Each wheel of a small robot turns on a fixed steel axle, and this is the lower half of the clamp that holds the axle's end on a 3 mm chassis plate. The axle lies level, its centre 17.5 mm above the plate; it is 19 mm round with flats 17 mm apart above and below, gripped over 42 mm. Four M5 screws on 30 x 24 mm (30 across the axle) come up through the plate into an upper half and press with 18 kN; the plate also has two 4 mm dowel holes, 30 mm apart across the axle. The wheel can push up with 950 N, 55 mm beyond the clamp, and twist with 16 N m, in a damp place, for 400 clamps a year.

This half has to aim the axle as well as hold it, so I mill it from 6061-T6: a block of 44 x 42 mm, 19 mm high, with one straight slot. The slot's floor is 9 mm thick, which puts the lower flat at the right height. The slot is 19.04 mm wide and 10 mm deep, so its flanks reach 1.5 mm past the axle's middle and guide it at its full width.

Under 18 kN the flat, about 8.5 mm wide and 42 mm long, bears with 50 MPa, well within the alloy. The flats carry the motor's twist by shape. The wheel's 950 N loads each outer screw with roughly 1.3 kN, far below its preload of 4.5 kN.

The screws pass in 5.5 mm holes and leave the position to two dowels, which sit between them on the block's centre line.

The part in FreeCAD (millimetres):

```python
"""Axle clamp. Its flanks reach past the axle's middle and aim it; two dowels fix it on the chassis plate."""

import FreeCAD as App
import Part
from FreeCAD import Vector

CLEAR = {3: 3.4, 4: 4.5, 5: 5.5, 6: 6.6, 8: 9}  # clearance holes
STUB_D = 19
CLAMP = (44, 42)
CLAMP_CORNER = 4
CLAMP_SEAT = STUB_D + 0.04
CLAMP_SCREWS = (30, 24)
CLAMP_SCREW = 5
CLAMP_LOWER = (9, 10)
DOWEL, DOWEL_SPREAD = (4, 10), CLAMP_SCREWS[0]


def grid(dx, dy, at=(0, 0)):
    """The corners of a rectangle, anticlockwise; two points if one spread is 0."""
    return list(dict.fromkeys((at[0] + i * dx / 2, at[1] + j * dy / 2) for i, j in ((-1, -1), (1, -1), (1, 1), (-1, 1))))


def pierce(body, spots, d, reach=4):
    """Round holes through a wall that lies within reach of the plane."""
    return body.cut([Part.makeCylinder(d / 2, 2 * reach, Vector(x, y, -reach)) for x, y in spots])


def clamp_half(floor, seat, holes):
    """The slot's floor bears on a flat of the axle."""
    clamp = Part.makeBox(CLAMP[0], CLAMP[1], floor + seat, Vector(-CLAMP[0] / 2, -CLAMP[1] / 2, 0))
    clamp = clamp.makeFillet(CLAMP_CORNER, [e for e in clamp.Edges if e.BoundBox.ZLength > 1])
    clamp = clamp.cut(Part.makeBox(CLAMP_SEAT, 2 * CLAMP[1], seat, Vector(-CLAMP_SEAT / 2, -CLAMP[1], floor)))
    return pierce(clamp, grid(*CLAMP_SCREWS), holes, floor + seat)


clamp = clamp_half(*CLAMP_LOWER, CLEAR[CLAMP_SCREW])
clamp = pierce(clamp, grid(DOWEL_SPREAD, 0), DOWEL[0], sum(CLAMP_LOWER))

result = clamp.removeSplitter()
Part.show(result)
```
